Under a slotted aluminium bridge we need something for two thumb screws to pull against, so that a small tailstock can be slid across and locked by hand.

The bridge is 6.35 mm thick and 25.4 mm wide, with a slot 5 mm wide. The screws are M4, 38 mm apart along the slot, and reach 6.1 mm below the bridge's underside. The part hangs between two rails whose inner faces are 152.4 mm apart. The tailstock must keep at least 90 mm of travel between them, which limits the length to 62 mm. Nobody can get a spanner underneath while setting it.

It carries only the pull of finger-tightened screws. It works indoors and is handled often. One per fixture, ten fixtures a year.

One bar with both threads can't turn under the slot, so no spanner is needed below. Two loose nuts would each need holding.

I laser-cut it from 6 mm S235 plate, tap it and zinc it against handling. Steel suits threads that are worked at every set-up. The 6 mm thickness gives M4 one and a half diameters of thread, and uses nearly all of the 6.1 mm that the screws reach.

At 12 mm wide, the bar bears on 3.5 mm of bridge on each side of the 5 mm slot.

It is 48 mm long, 5 mm past each screw's centre. Between the rails that leaves 152.4 - 48 = 104 mm of travel. The bar's ends meet the rails first and so act as the stops. Their corners are rounded to 2 mm.

The model, in FreeCAD:

```python
"""Nut bar."""

import FreeCAD as App
import Part
from FreeCAD import Vector

M4 = (4, 0.7, 3.3)
BLOCK_BOLTS = 19
NUT_BAR_L, NUT_BAR_W, NUT_BAR_T = 48, 12, 6
BLOCK_HOLES = [(-BLOCK_BOLTS, 0), (BLOCK_BOLTS, 0)]
NUT_BAR_CORNER = 2


bar = Part.makeBox(NUT_BAR_L, NUT_BAR_W, NUT_BAR_T,
                   Vector(-NUT_BAR_L / 2, -NUT_BAR_W / 2, 0))
corners = [e for e in bar.Edges if e.BoundBox.ZLength > NUT_BAR_T / 2]
bar = bar.makeFillet(NUT_BAR_CORNER, corners)
for x, y in BLOCK_HOLES:
    bar = bar.cut(Part.makeCylinder(M4[0] / 2, NUT_BAR_T + 2, Vector(x, y, -1)))

result = bar
Part.show(result)
```
